In a drone's power compartment, this part collects the return current of four motors and a circuit board and passes it to two batteries.

Origin: midway between the four motor screws. x right, y forward, heights from the part's underside.
- Motor returns: M5 screws at (±16, ±7), ring lugs on top, 94 A each.
- Board return: M4 screw at (0, 22), 18 A.
- Batteries: M6 threaded lugs under the part at (46, -70) and (-74, -70), 197 A each.
- Support: a plastic post under (0, 34) for a 3.5 mm screw.
- Live positive screw heads at (-46, -44), (5, -44), (23, -44) and (74, -44), 10.5 mm across, 4 mm below.
- Bare live positive copper 9 mm below: a busbar under the whole motor screw area, x = ±48 and y = ±24, and 16 mm wide battery lugs at x = -46 and 74, from y = -85 to -36.
- Between x = -35 and -6, at y = -44, an insulated fuse body lies 3 mm below.
- Currents double for seconds. Vibration; some damp.
- 4,000 a year.

The two batteries' current meets in one neck on its way to the motor screws, so that neck sets the section. In 5 mm copper it is 22 mm wide: 394 A / 110 mm² = 3.6 A/mm². Its 44 mm length loses about 1 W.

The neck lies between x = -25 and -3. Where it crosses the fuse, 19 of its 22 mm are over the insulated body; its front end lies over the positive busbar. Placed centrally, it would pass over a live positive screw head, where a dropped washer could bridge the gap.

Even here, the neck's edge is less than 3 mm beside the same screw head and 4 mm above it, about 5 mm apart, which a washer would still bridge if the copper were bare. So the part gets an epoxy powder coat 0.3 mm thick, edges included, with only the holes, the threads and the faces where lugs, post and screw heads bear left bare. Coated inside, the 6.6 mm holes would shrink to 6 mm and stop the M6 screws.

A 21 mm wide cross strip reaches both battery lugs through 6.6 mm holes. Its right end stops at x = 56, 10 mm past the screw's axis, as at the left end. Run on to x = 84, to mirror the left end, it would hang over a live positive lug for no purpose and weigh 26 g more. The motor screws sit in a 50 x 30 mm head, and a 16 mm tongue carries the board's thread and a 4 mm hole for the post. Five millimetres gives the M5 threads six turns, so no nuts are needed underneath.

The flat outline is laser-cut, tapped and tumbled. Tin keeps the contact faces from tarnishing; it goes on first, and they are masked while the powder is sprayed and baked.

CAD program (CadQuery, mm):

```python
"""Minus busbar."""

import cadquery as cq

CLEAR = {2: 2.4, 3: 3.4, 4: 4.5, 5: 5.5, 6: 6.6, 8: 9}
PACK_X = 60
BUSBAR_T = 5
LUG_X = 14
MINUS_Y = -70
MINUS_STUDS = (16, 7)
MINUS_POST = (0, 34)
MINUS_FEED = (0, 22)

MINUS_LUGS = [(side * PACK_X - LUG_X, MINUS_Y) for side in (1, -1)]

# Tinned, then coated with epoxy powder 0.3 thick; holes, threads and bearing faces are masked
plan = [(56, -80), (56, -59), (-3, -59), (-3, -15), (25, -15), (25, 15), (8, 15), (8, 41), (-8, 41), (-8, 15), (-25, 15), (-25, -59), (-84, -59), (-84, -80)]

result = (
    cq.Workplane("XY")
    .polyline(plan).close()
    .extrude(BUSBAR_T)
    .edges("|Z").fillet(3)
    .faces(">Z").workplane(origin=(0, 0, BUSBAR_T))
    .pushPoints(MINUS_LUGS).hole(CLEAR[6])
    .pushPoints([MINUS_POST, MINUS_FEED]).hole(4)
    .rarray(2 * MINUS_STUDS[0], 2 * MINUS_STUDS[1], 2, 2).hole(5)
)
```
